At the outer end of a crane's stabiliser beam, a solid 46 mm square bar, an 8 mm thick upright plate is screwed on and carries the leg's swivel. The beam's axis is 585 mm above the floor; the swivel's is at 643, in a hub 46 mm across and 31 long that is welded to the plate's back. The foot's 10 kN acts 46 mm outside the beam's end and bends the plate, and a sideways push on the foot tries to twist it on the bar. A pair of parts, one on each side of the bar, must stiffen the plate and stop that twist (240 a year). When the beam is pushed in, only 40.7 mm is left behind the plate.

Bending and twist can both be met by ribs that stand on the plate's back and lie along the bar's sides. Each is a flat piece of 5 mm S355, laser-cut and welded to the plate only, so the bar itself sees no heat.

The rib runs from z 564, just above the bar's underside, up to 643, the height of the swivel's axis. It therefore bridges the stretch of plate between bar and hub, where the foot's load bends it.

Along the bar it is 40 deep, which leaves 0.7 mm when the beam is pushed in. That depth gives it a broad face against the bar's side, so the head can turn only as far as the fitting play lets it. Above the bar it tapers to 22 at the top. The free corners are rounded by 4 to 6 mm.

CAD program (CadQuery, mm):

```python
"""Beam cheek."""

import cadquery as cq

SHEET = 5
TUBE = 60
DECK_Z = 555
BEAM = 46
BEAM_Z = DECK_Z + TUBE / 2
SWIVEL_Z = 643
CHEEK_L = 40
CHEEK_TOP = 22

low = BEAM_Z - BEAM / 2
cheek = (
    cq.Workplane("YZ")
    .polyline([
        (0, low + 2),
        (0, SWIVEL_Z),
        (-CHEEK_TOP, SWIVEL_Z),
        (-CHEEK_L, low + BEAM + 2),
        (-CHEEK_L, low + 2),
    ])
    .close()
    .extrude(SHEET / 2, both=True)
    .edges(cq.selectors.NearestToPointSelector((0, -CHEEK_TOP, SWIVEL_Z)))
    .fillet(4)
    .edges(cq.selectors.NearestToPointSelector((0, -CHEEK_L, low + BEAM + 2)))
    .fillet(6)
    .edges(cq.selectors.NearestToPointSelector((0, -CHEEK_L, low + 2)))
    .fillet(5)
)

result = cheek
```
